The shoulder turns on the base and holds the arm by its near cheek. Datum: turning axis, floor z=0, front −x, near −y. Below: reducer flange 142 across, seat z 238, twelve M5 on 132; lip seal 220×7 from z 209.5 up; cable-sleeve collar 52×3 above the seat. Arm axis along y at x −30, z 380: reducer output 110 across, seat y −95, sixteen M5 on 100; cover 122×3 outside. The arm's barrel, 152 wide, 166 across, slides in from the far side; its rear bumper (M5) stands at x 55, z 285. Separate far cheek, seat y 77: M8 at x ±52, z 252 and x ±29, z 262; 6 mm dowels at x ±39, z 247. A 12.6 mm cable bundle crosses there at z 262. Base stop: 22 mm bush at x 133.5, z 208–224, met past ±170° at 395 N m. Arm peak 433 N m. Near side: a milled pad at y −120.5, z 241 takes the turning axis's zeroing gauge; a guard plate 50×18×2 covers it, on two M4 at x ±15. Dust-tight and proof against water jets (IP65). 800 yearly.

The barrel has to enter sideways, so I cast only the near cheek with the body and leave the far side open down to a milled seat. The gap's inner face is at y −77, which leaves the barrel 1 mm. A sand core can stray by 1 mm or more, so a face left as cast could rub on the barrel. I therefore cast it 3 mm proud, at y −74, and mill it to y −77 from the far side along with the reducer's seat. The cut is 170 mm across about the arm axis, 2 mm more than the barrel all round. Outside it the arm is slimmer, and keeps 2.6 mm from the cast face.

At 800 a year a hollow A356 sand casting suits this shape. It parts at y = 0, with one core for the room and one for the gap. Seal, reducer and sleeve sit in one stepped bore, all cut from below.

The arm's reducer is bolted through an 8 mm web from outside, where the round cover hides the heads. A way 34 wide and 19 high takes the 12.6 mm bundle across to the far cheek.

The stop lug points forward, opposite the bush. At 395 N m it takes 395 / 0.1335 = 3.0 kN. It is 18 × 18 mm, and with a 13.5 mm lever it bends to 3,000 × 13.5 / 972 = 42 MPa. Its root is blended by 10 mm.

CAD program (FreeCAD, mm):

```python
"""Shoulder."""

import math
import FreeCAD as App
import Part
from FreeCAD import Vector

J2_X, J2_Z = -30, 380
DRAFT = 1.5
LEAD_IN = 0.5
MILLED_PLAY = 0.1  # in seats too wide for the boring head; no gear or bearing is centred by them
ZERO_SLOT = 3  # each joint has a slot on both sides of its gap; one key drops into both at its zero
PITCH = {3: 0.5, 4: 0.7, 5: 0.8, 6: 1, 8: 1.25, 10: 1, 12: 1.75, 16: 1.5}
CLEAR = {3: 3.4, 4: 4.5, 5: 5.5, 6: 6.6, 8: 9}
DRILL_POINT = 140
DRUM_R = 120
DECK_TOP = 194
J1_SEAL = (200, 220, 7)
LUG_REACH, LUG_W, LUG_LOW, LUG_TOP, LUG_BLEND = 135, 18, 210, 228, 10
BUMPER_D, BUMPER_H, BUMPER_STUD, OVERRUN = 20, 5, (5, 6), 1.5  # the rear stop of the arm's axis, J2, met so many degrees past its range
SHOULDER_LOW, CHEEK_IN, CHEEK_OUT, CHEEK_R = 209.5, 77, 112, 81
CHEEK_STOCK, CHEEK_FACE_D = 3, 170  # the near cheek's inner face is cast this much proud, and milled this far across to clear the arm's barrel
SHOULDER_ROWS = [
    (204, -120, -85, 85, 120, 84.7, 84.7, 120, 1),
    (215, -120, -85, 85, 120, 84.7, 84.7, 120, 1),
    (226, -120, -85, 85, 120, 84.7, 84.7, 120, 1),
    (248, -120, -85, 83, 118, 84.7, 85, 119, 0.95),
    (270, -116, -84, 75, 105, 86, 88, 117, 0.8),
    (292, -106, -85, 67, 86, 88, 91, 114.5, 0.5),
    (314, -100, -90, 62, 72, 91, 93, 112.5, 0.2),
    (336, -103, -99, 58, 62, 94, 95, 112, 0),
    (358, -110, -107.5, 54, 57, 95, 95, 112, 0),
    (380, -113, -110.5, 50.5, 53, 95, 95, 112, 0),
]
SHOULDER_FLOOR = [(-150, 211, 0), (-45, 278, 130), (72, 281, 70), (150, 222, 0)]
CHEEK_ROOM = [(216, -52, -30, 30, 52, 84, 96), (226, -54, -31, 31, 54, 84, 98), (234, -72, -36, 36, 72, 84, 106), (265, -70, -36, 34, 64, 85, 106), (300, -72, -52, 36, 54, 86, 104)]
SHOULDER_LEDGE = 229.5
ROUND_COVER_D, ROUND_COVER_T = 122, 3
PAD = (50, 18)
PAD_Y = 120.5
PAD_Z = 241
TUNNEL = (34, 253, 272)  # width, floor and roof of the cable way
SHANK_ROWS = [
    (20, -74, 76, 73, 18, 12), (50, -65, 76, 71, 18, 12), (80, -52, 76, 63, 20, 12), (110, -46, 76, 59, 22, 12),
    (140, -42, 76, 58, 22, 12), (170, -39, 76, 58, 22, 12), (200, -38, 77, 60, 22, 12), (230, -37, 79, 70, 20, 12),
    (260, -38, 80, 81, 18, 12), (290, -37, 78, 84, 14, 12), (320, -34, 72, 83, 12, 12),
]
J2_RANGE = (-96, 130)

# Strain-wave units. z = 0 is the flange's seat, and the output face lies at z = length.
# Bolts: pitch circle, count, thread
J1_UNIT = {"flange_d": 142, "flange_bolts": (132, 12, 5), "length": 44}
J2_UNIT = {"flange_d": 142, "out_d": 110, "out_bolts": (100, 16, 5)}
J1_SLEEVE = (28, 33, 52, 3, 92, 13)


def facing(origin, normal, x_dir):
    normal, x_dir = Vector(*normal), Vector(*x_dir)
    return App.Placement(Vector(*origin), App.Rotation(x_dir, normal.cross(x_dir), normal, "ZXY"))


def near(y, x=0, z=0):
    return facing((x, -y, z), (0, -1, 0), (1, 0, 0))


def far(y, x=0, z=0):
    return facing((x, y, z), (0, 1, 0), (-1, 0, 0))


def front(x, y=0, z=0):
    return facing((x, y, z), (-1, 0, 0), (0, -1, 0))


def down(z, x=0, y=0):
    return facing((x, y, z), (0, 0, -1), (1, 0, 0))


def polar(r, angle):
    return r * math.cos(math.radians(angle)), r * math.sin(math.radians(angle))


def ring(circle, count, thread=None, start=None):
    """A bolt ring; it straddles the x axis unless start is given."""
    return [polar(circle / 2, (180 / count if start is None else start) + 360 * k / count) for k in range(count)]


def both_sides(spots):
    return [*spots, *[(-x, *rest) for x, *rest in reversed(spots)]]


def slope(run, angle=DRAFT):
    return run * math.tan(math.radians(angle))


def rounded(corners):
    """A polygon through (x, y) or (x, y, corner radius)."""
    points, runs = [Vector(c[0], c[1], 0) for c in corners], []
    for k, corner in enumerate(corners):
        p, r = points[k], corner[2] if len(corner) > 2 else 0
        if not r:
            runs.append([p])
            continue
        a = (points[k - 1] - p).normalize()
        b = (points[(k + 1) % len(points)] - p).normalize()
        half = math.acos(max(a.dot(b), -1)) / 2
        middle = (a + b).normalize()
        runs.append([p + a * (r / math.tan(half)), p + middle * (r / math.sin(half) - r), p + b * (r / math.tan(half))])
    edges = []
    for run, following in zip(runs, runs[1:] + runs[:1]):
        if len(run) > 1:
            edges.append(Part.Arc(*run).toShape())
        edges.append(Part.LineSegment(run[-1], following[0]).toShape())
    return Part.Wire(edges)


def oblong(x0, x1, y0, y1, r=0):
    return rounded([(x0, y0, r), (x1, y0, r), (x1, y1, r), (x0, y1, r)])


def slot(a, b, width):
    a, b = Vector(*a, 0), Vector(*b, 0)
    along = (b - a).normalize() * (width / 2)
    across = Vector(-along.y, along.x, 0)
    return Part.Wire([
        Part.LineSegment(a - across, b - across).toShape(),
        Part.Arc(b - across, b + along, b + across).toShape(),
        Part.LineSegment(b + across, a + across).toShape(),
        Part.Arc(a + across, a - along, a - across).toShape()])


def prism(outline, height, at=App.Placement()):
    """Extrudes an outline along the z axis of a frame."""
    return Part.Face(outline).extrude(Vector(0, 0, height)).transformed(at.toMatrix())


def turn(profile, at=App.Placement()):
    """Revolves a profile of (radius, height) about the z axis of a frame."""
    face = Part.Face(rounded(profile)).rotated(Vector(0, 0, 0), Vector(1, 0, 0), 90)
    return face.revolve(Vector(0, 0, 0), Vector(0, 0, 1), 360).transformed(at.toMatrix())


def holes(at, spots, d, depth, kind="clear", counterbore=()):
    """Like holes that go down from the frame at. kind: clear, tap or ream. counterbore: diameter, and height above the frame."""
    r, core, drilled = d / 2, d / 2, depth
    if kind == "tap":
        core, drilled = round(d - PITCH[d], 2) / 2, depth + 2 * PITCH[d]
    elif kind == "ream":
        core, drilled = round(d - 0.2, 2) / 2, depth + 1
    profile = [(0, 0), (r, 0)]
    if counterbore:
        wide, rise = counterbore
        profile = [(0, rise), (wide / 2, rise), (wide / 2, 0), (r, 0)]
    profile.append((r, -depth))
    if drilled > depth:
        profile += [(core, -depth), (core, -drilled), (0, -drilled - slope(core, 90 - DRILL_POINT / 2))]
    else:
        profile.append((0, -depth))
    return [turn(profile, at * App.Placement(Vector(x, y, 0), App.Rotation())) for x, y in spots]


def bore(at, steps):
    """A stepped bore that goes down from the frame at. Steps: (diameter, depth), with "H7" on a seat, which has a lead-in."""
    profile, top = [(0, 1), (steps[0][0] / 2 + LEAD_IN * (len(steps[0]) > 2), 1)], 0
    for d, depth, *fit in steps:
        if fit:
            profile += [(d / 2 + LEAD_IN, -top), (d / 2, -top - LEAD_IN)]
        elif top:
            profile.append((d / 2, -top))
        profile.append((d / 2, -depth))
        top = depth
    return [turn([*profile, (0, -top)], at)]


def key_slot(at, ends, height=3, width=ZERO_SLOT):
    """A slot for the zeroing key, between two points; the frame at lies on its floor."""
    return [prism(slot(*ends, width), height, at)]


def bolt_holes(at, bolts, depth, kind="clear", **more):
    return holes(at, ring(*bolts), CLEAR[bolts[2]] if kind == "clear" else bolts[2], depth, kind, **more)


def bumper_thread(at):
    return holes(at, [(0, 0)], BUMPER_STUD[0], BUMPER_STUD[1] + 1.2, "tap")


def bumper_boss(at):
    """The boss that is left standing in the gap."""
    return turn([(0, 0), (BUMPER_D / 2 + 1, 0, 1), (BUMPER_D / 2 + 2, -12), (0, -22)], at)


def pad_outline(inset=0):
    return slot(*both_sides([((PAD[0] - PAD[1]) / 2, 0)]), PAD[1] - 2 * inset)


J1_SEAT_Z = DECK_TOP + J1_UNIT["length"]
J2_OUT_Y = 95
J2_BUMPER = (App.Placement(Vector(J2_X, 0, J2_Z), App.Rotation(Vector(0, 1, 0), OVERRUN - J2_RANGE[0]))
             * front(SHANK_ROWS[3][2] + slope(SHANK_ROWS[3][3]) + BUMPER_H, 0, 97))
ROUND_COVER_SCREWS, PAD_SCREWS = ring(80, 4, start=60), both_sides([(15, 0)])
SUPPORT_SCREWS, SUPPORT_DOWELS = both_sides([(52, 252), (29, 262)]), both_sides([(39, 247)])
SHOULDER_CUTS = {
    "J1 seat": bore(down(SHOULDER_LOW), [(J1_SEAL[1], J1_SEAL[2], "H7"), (J1_SEAL[1] - 8, 12.5), (J1_UNIT["flange_d"] + MILLED_PLAY, J1_SEAT_Z - SHOULDER_LOW, "H7"),
                                         (J1_SLEEVE[2], J1_SEAT_Z + J1_SLEEVE[3] - SHOULDER_LOW, "H7"), (36, TUNNEL[1] - SHOULDER_LOW + 1)]),
    "J2 face": bore(far(CHEEK_STOCK - CHEEK_IN, J2_X, J2_Z), [(CHEEK_FACE_D, CHEEK_STOCK)]),
    "J2 seat": bore(far(-CHEEK_IN, J2_X, J2_Z), [(J2_UNIT["flange_d"] + 4, 3), (J2_UNIT["out_d"], J2_OUT_Y - CHEEK_IN, "H7")]),
    "cover seat": bore(near(CHEEK_OUT, J2_X, J2_Z), [(ROUND_COVER_D + 2, ROUND_COVER_T)]),
    "J1 bolts": bolt_holes(down(J1_SEAT_Z), J1_UNIT["flange_bolts"], 10, "tap"),
    "J2 bolts": bolt_holes(near(J2_OUT_Y + 8, J2_X, J2_Z), J2_UNIT["out_bolts"], 8, counterbore=(10, 7)),
    "cover screws": holes(near(CHEEK_OUT - ROUND_COVER_T, J2_X, J2_Z), ROUND_COVER_SCREWS, 3, 8, "tap"),
    "pad": holes(near(PAD_Y, 0, PAD_Z), PAD_SCREWS, 4, 8, "tap"),
    "support screws": holes(far(CHEEK_IN), SUPPORT_SCREWS, 8, 13, "tap"),
    "support dowels": holes(far(CHEEK_IN), SUPPORT_DOWELS, 6, 8, "ream"),
    "bumper": bumper_thread(J2_BUMPER),
    "J1 zero": key_slot(near(DRUM_R - 2, 0, SHOULDER_LOW), [(0, -3), (0, 8)]),
    "J2 zero": key_slot(far(-CHEEK_IN - 8, J2_X + CHEEK_R, J2_Z), [(-4, 0), (1, 0)], 8),
}


def spline(points):
    curve = Part.BSplineCurve()
    curve.interpolate(Points=points, Parameters=[float(k) for k in range(len(points))])
    return curve.toShape()


def shoulder_section(z, x_front, x0, x1, x_rear, y0, y1, y_side, roundness):
    """Four arcs of the drum at the bottom; higher up, two cheeks that are flat in the middle and roll off to a crease."""
    side = []
    for k in range(25):
        t = -math.cos(math.pi * k / 24) / 2 + (k / 12 - 1) / 2
        arc = (math.sqrt(2 - t * t) - 1) / (math.sqrt(2) - 1)
        flat = 1 - (max(abs(t) - 0.75, 0) / 0.25) ** 1.6
        crease = y0 + (y1 - y0) * (t + 1) / 2
        side.append((x0 + (x1 - x0) * (t + 1) / 2, crease + (y_side - crease) * (roundness * arc + (1 - roundness) * flat)))
    return Part.Wire([
        spline([Vector(x, -y, z) for x, y in side]),
        end_curve(x1, -y1, x_rear, z),
        spline([Vector(x, y, z) for x, y in reversed(side)]),
        end_curve(x0, y0, x_front, z)])


def end_curve(x, y, crown, z):
    arc = Part.Arc(Vector(x, y, z), Vector(crown, 0, z), Vector(x, -y, z))
    first, last = arc.FirstParameter, arc.LastParameter
    return spline([arc.value(first + (last - first) * k / 10) for k in range(11)])


def turret():
    """The shoulder and its support as one body, before the gap between the cheeks is cut."""
    body = Part.makeLoft([shoulder_section(*row) for row in SHOULDER_ROWS], True, False, False, 8)
    top = max(body.Faces, key=lambda f: f.CenterOfMass.z)
    half = top.common(Part.makeBox(200, 400, 20, Vector(J2_X - 200, -200, J2_Z - 10))).Faces[0]
    return body.fuse(half.revolve(Vector(J2_X, 0, J2_Z), Vector(0, 1, 0), 180))


def shoulder_gap():
    gap = prism(rounded([*SHOULDER_FLOOR, (150, 500), (-150, 500)]), -2 * DRUM_R, near(CHEEK_IN - CHEEK_STOCK))
    floor_edges = [e for e in gap.Edges
                   if abs(e.CenterOfMass.y - (CHEEK_STOCK - CHEEK_IN)) < 0.01 and e.CenterOfMass.z < 300]
    gap = gap.makeFillet(16, floor_edges)
    gap = gap.cut(Part.makeCylinder(2 * DRUM_R, 30, Vector(0, 0, SHOULDER_LEDGE - 30)))
    return gap.cut(bumper_boss(J2_BUMPER))


def stop_lug():
    flank = [(-LUG_REACH, LUG_W / 2, 1), (0.3 - DRUM_R, LUG_W / 2, LUG_BLEND), (4 - DRUM_R, 30), (8 - DRUM_R, 30)]
    inset = slope(32)
    middle = oblong(-LUG_REACH, 12 - DRUM_R, LUG_LOW, LUG_TOP, 3)
    end = oblong(-LUG_REACH + inset, 12 - DRUM_R - inset, LUG_LOW + inset, LUG_TOP - inset, 3 - inset)
    lug = Part.makeLoft([end.translated(Vector(0, 0, -32)), middle, end.translated(Vector(0, 0, 32))], True, True)
    plan = rounded([*flank, *[(x, -y, *r) for x, y, *r in reversed(flank)]])
    plan.translate(Vector(0, 0, LUG_LOW - 1))
    return lug.transformed(near(0).toMatrix()).common(prism(plan, LUG_TOP - LUG_LOW + 2))


def shoulder_skin():
    skin = turret()
    skin = skin.cut(Part.makeBox(300, DRUM_R, 500 - SHOULDER_LEDGE, Vector(-150, CHEEK_IN, SHOULDER_LEDGE)))
    skin = skin.cut(Part.makeCylinder(1.5 * DRUM_R, 20, Vector(0, 0, SHOULDER_LOW - 20)))
    pad = Part.makeLoft([pad_outline(-2), pad_outline(slope(10, 10) - 2).translated(Vector(0, 0, 10))], True, True)
    skin = skin.fuse(pad.transformed(near(PAD_Y - 10, 0, PAD_Z).toMatrix()))
    return skin.fuse(stop_lug())


def shoulder_room():
    width, floor, roof = TUNNEL
    room = prism(rounded([(-150, 190), (150, 190), *[(x, z - 8, r) for x, z, r in reversed(SHOULDER_FLOOR)]]), -127, near(70))
    room = room.common(Part.makeCylinder(J1_SEAL[1] / 2 - 7, 100, Vector(0, 0, 200)))
    flange_r = J1_UNIT["flange_d"] / 2
    room = room.cut(turn([(0, 190), (flange_r + 8, 190), (flange_r + 8, floor + 1, 6), (0, floor + 1)]))
    sections = []
    for z, x0, x1, x2, x3, inner, outer in CHEEK_ROOM:
        section = rounded([(x0, -inner, 4), (x1, -outer, 4), (x2, -outer, 4), (x3, -inner, 4)])
        sections.append(section.translated(Vector(0, 0, z)))
    room = room.fuse(Part.makeLoft(sections, True, True))
    room = room.fuse(prism(oblong(-width / 2, width / 2, floor, roof, 6), width + CHEEK_IN + 5, far(-width)))
    seat, ledge = J1_SEAT_Z, SHOULDER_LOW + 12.5
    return room.fuse(turn([(0, 200), (J1_SEAL[1] / 2 - 6.5, 200), (J1_SEAL[1] / 2 - 6.5, ledge), (flange_r - 2.5, ledge),
                           (flange_r - 2.5, seat), (15, seat), (15, floor + 5), (0, floor + 5)]))


shoulder = shoulder_skin().cut(shoulder_gap()).cut(shoulder_room())
for solids in SHOULDER_CUTS.values():
    shoulder = shoulder.cut(solids)

result = shoulder.removeSplitter()
Part.show(result)
```
